The foot bracket of our desk lamp is two steel plates 9.6 mm apart, and its front edge is open. Please design the piece that closes that edge, spaces the plates and stops the arm.

Datum: the lower bolt, M4, which squeezes the plates with 530 N. An M3 screw crosses 13.5 mm behind it and 62.5 mm above. The plates' front edge runs 6.5 mm round the bolt, then along a hollow of 14 mm radius centred 6 mm behind and 21 mm above, then 5.5 mm round the screw. Stay within it.

An 8 mm square steel tube swings between the plates, on a pivot 35.5 mm behind and 6.3 mm above the datum. It must stop when it leans 13 degrees forward of upright, against a push of 50 N, without a clank. 60,000 a year, indoors.

The stop should be quiet and the shape follows a curved edge, so this is a PA6 moulding in silver grey, made lying on its side.

Two bosses do the work. Both are the full 9.6 mm long, so the bolts clamp the plates on them. The lower one is 11 mm across. Under 530 N its smaller end carries 530 / 76 = 7 MPa, which nylon bears.

The upper boss is also the stop. Its radius of 4.5 mm plus half the tube makes 8.5 mm. At 60.4 mm from the tube's pivot, that halts the tube 13° past upright. The push goes straight into the M3 screw inside the boss.

A 2 mm wall follows the plates' front edge from boss to boss. It is 9.3 mm high, 0.3 mm less than the gap, so it never takes the clamping force from the bosses. Its faces have 0.8° of draft.

The model, in CadQuery:

```python
"""Foot filler. Closes the bracket's front and spaces its plates; its upper boss stops the rear tube.

x runs to the rear, y up and z across the plates. The datum, the lower bolt, is at FOOT_FRONT, not at the origin.
"""

from math import acos, atan2, cos, degrees, radians, sin
import cadquery as cq


def polar(length, angle):
    return cq.Vector(length * cos(radians(angle)), length * sin(radians(angle)))


POST_TOP = 72
PIN_COLLAR_H = 2
FOOT_FRONT, HORN = cq.Vector(-41, 89.5), cq.Vector(-27.5, 152)
TUBE = 8
HOLE_M3 = 3.2
HOLE_M4 = 4.3
EAR_R = 6.5
WASHER_T = 0.8
GAP = TUBE + 2 * WASHER_T
FILLER_WALL, FILLER_H, FILLER_DRAFT, FOOT_BOSS_R, HORN_BOSS_R = 2, GAP - 0.3, 0.8, 5.5, 4.5  # the plates squeeze the bosses, not the wall


def belt(*wheels):
    """The outline of a belt laid anticlockwise round (centre, radius) wheels; a negative radius makes a hollow."""
    runs = []
    for (a, ra), (b, rb) in zip(wheels, wheels[1:] + wheels[:1]):
        a, b = cq.Vector(a), cq.Vector(b)
        way = b - a
        out = polar(1, degrees(atan2(way.y, way.x) - acos((ra - rb) / way.Length)))
        runs.append((a + out * ra, b + out * rb))
    outline = cq.Workplane("XY").moveTo(runs[0][0].x, runs[0][0].y)
    for (_, end), (start, _) in zip(runs, runs[1:] + runs[:1]):
        outline = outline.lineTo(end.x, end.y).tangentArcPoint(start.toTuple(), relative=False)
    return outline.wire().val()


HEEL = POST_TOP + PIN_COLLAR_H + 3
BASE_OUTLINE = [(FOOT_FRONT, EAR_R), ((-4, HEEL), 3), ((3.5, HEEL), 3), ((2, 91), EAR_R), ((-22, 149), 5), (HORN, 5.5), ((-35, 110.5), -14)]
BASE_HOLES = [(FOOT_FRONT, HOLE_M4), (HORN, HOLE_M3)]


def rim(wheels, *window):
    """A wall along a plate's edge, as far as it lies in the window."""
    return (
        cq.Sketch()
        .face(belt(*wheels))
        .face(belt(*[(centre, radius - FILLER_WALL) for centre, radius in wheels]), mode="s")
        .polygon([*window, window[0]], mode="i")
    )


wall = rim(
    BASE_OUTLINE,
    FOOT_FRONT,
    FOOT_FRONT + cq.Vector(28, 8),
    HORN + cq.Vector(6, -8),
    HORN,
    HORN + cq.Vector(-14, 0),
)
filler = cq.Workplane("XY").placeSketch(wall).extrude(FILLER_H, taper=FILLER_DRAFT)
for (place, d), r in zip(BASE_HOLES, (FOOT_BOSS_R, HORN_BOSS_R)):
    filler = filler.union(cq.Workplane(obj=cq.Solid.makeCone(r, r - 0.1, GAP, place)))
    filler = filler.cut(cq.Workplane(obj=cq.Solid.makeCone(d / 2, d / 2 + 0.1, GAP, place)))

result = filler
```
